- Task: hold the two skins of a flooded tail fin apart at their inner end and pass their load to the spars.
- Skins: formed ASA, 5 mm thick, to be joined to this part all round. Outside they make a symmetrical section about 970 mm long and 132 mm thick, tapering toward the tip.
- Datum: the trailing edge. Three aluminium spars, 48 mm round, pass through at 430, 590 and 750 mm forward of it.
- An aluminium plate lies just inboard. Keep 2 mm clear of it, as the skins grow and shrink over it.
- Load: about a third of the fin's 6.2 kN.
- From −10 to 45 °C; seawater must drain past this part.
- Four per year.

The skins decide the material. A rib of ASA bonds well to ASA skins and moves with them in heat and cold, so the glue line is not sheared.

It does not move with the aluminium. From 20 down to −10 °C the outer spars, 160 mm from the middle one, shift against the rib by 160 × 72 × 10⁻⁶ × 30 = 0.35 mm. The spar holes are therefore 49 mm, with 0.5 mm of play all round, and are not glued.

The outline follows the skins' inner face with 0.2 mm left for adhesive. It is taken at the rib's outer face, where the tapering fin is smaller, so a straight-cut edge fits. A thickness of 10 mm gives the glue its width.

A 20 mm hole, 220 mm from the trailing edge, lets water through. The rib is routed from 10 mm sheet with all its holes, so it needs no tool of its own. It must not be laser-cut: ASA this thick melts at the edge, and its fumes contain hydrogen cyanide.

CAD program (build123d, mm):

```python
"""Fin root rib. X points forward, and the trailing edge is at x = -2170. The inboard face lies on z = 0, and Z points to the fin's tip."""

from build123d import *

FLOOD_HOLE = 20
FIN_DRAIN_X = -1950
FIN_ROOT = 180
FIN_TIP = 970
FIN_TRAIL = -2170
FIN_LEAD = (-1200, -1332)
FIN_THICK = 0.14
FIN_WALL = 5
FIN_SPAR = dict(type="round", d=48)
FIN_SPARS = (-1420, -1580, -1740)
FIN_GAP = 2  # skins, ribs and tip are all ASA, and move freely over the aluminium root
RIB_T = 10


def filled(wire):
    face = Face(wire)
    return face if face.normal_at().Z > 0 else -face


def disc(d, at=(0, 0)):
    return Face(Wire.make_circle(d / 2, Plane((*at, 0))))


def discs(d, spots):
    return [disc(d, at) for at in spots]


def outward(surface, v, u):
    du, dv = surface(v, u + 1e-5) - surface(v, u - 1e-5), surface(v + 0.05, u) - surface(v - 0.05, u)
    return du.normalized().cross(dv.normalized()).normalized()


def steps(first, last, count):
    return [first + (last - first) * k / (count - 1) for k in range(count)]


def solve(miss, low, high):
    for _ in range(40):
        low, high = ((low + high) / 2, high) if miss((low + high) / 2) * miss(low) > 0 else (low, (low + high) / 2)
    return low


def mirrored_arcs(points):
    """The face between a chain of arcs through an odd number of points and its mirror image in X."""
    other = [(x, -y) for x, y in points[::-1]]
    arcs = [Edge.make_three_point_arc(*run[k:k + 3]) for run in (points, other) for k in range(0, len(points) - 2, 2)]
    return filled(Wire([*arcs, Edge.make_line(points[-1], other[0]), Edge.make_line(other[-1], points[0])]))


def fin(r, u):
    """One side of a NACA 00xx section, from the trailing edge to the nose; it starts and ends 6 beyond the parting."""
    lead = FIN_LEAD[0] + (FIN_LEAD[1] - FIN_LEAD[0]) * (r - FIN_ROOT) / (FIN_TIP - FIN_ROOT)
    chord, w = lead - FIN_TRAIL + 60, 1 - u
    return Vector(lead - chord * w**2, r, 5 * FIN_THICK * chord * (0.2969 * w - 0.126 * w**2 - 0.3516 * w**4 + 0.2843 * w**6 - 0.1036 * w**8) - 6)


def fin_plan(r, inset=0.0):
    spot = lambda u: fin(r, u) - outward(fin, r, u) * inset
    ends = [solve(lambda u: spot(u).Z - edge, end, 0.5) for end, edge in ((0, 4 + inset / 2), (1, 3))]
    return mirrored_arcs([(p.X, p.Z) for p in map(spot, steps(*ends, 21))])


SPAR_ENDS = [(x, 0) for x in FIN_SPARS]
r = FIN_ROOT + FIN_GAP

with BuildPart() as part:
    extrude(fin_plan(r + RIB_T, FIN_WALL + 0.2) - discs(FIN_SPAR["d"] + 1, SPAR_ENDS) - disc(FLOOD_HOLE, (FIN_DRAIN_X, 0)), RIB_T)

result = part.part
```
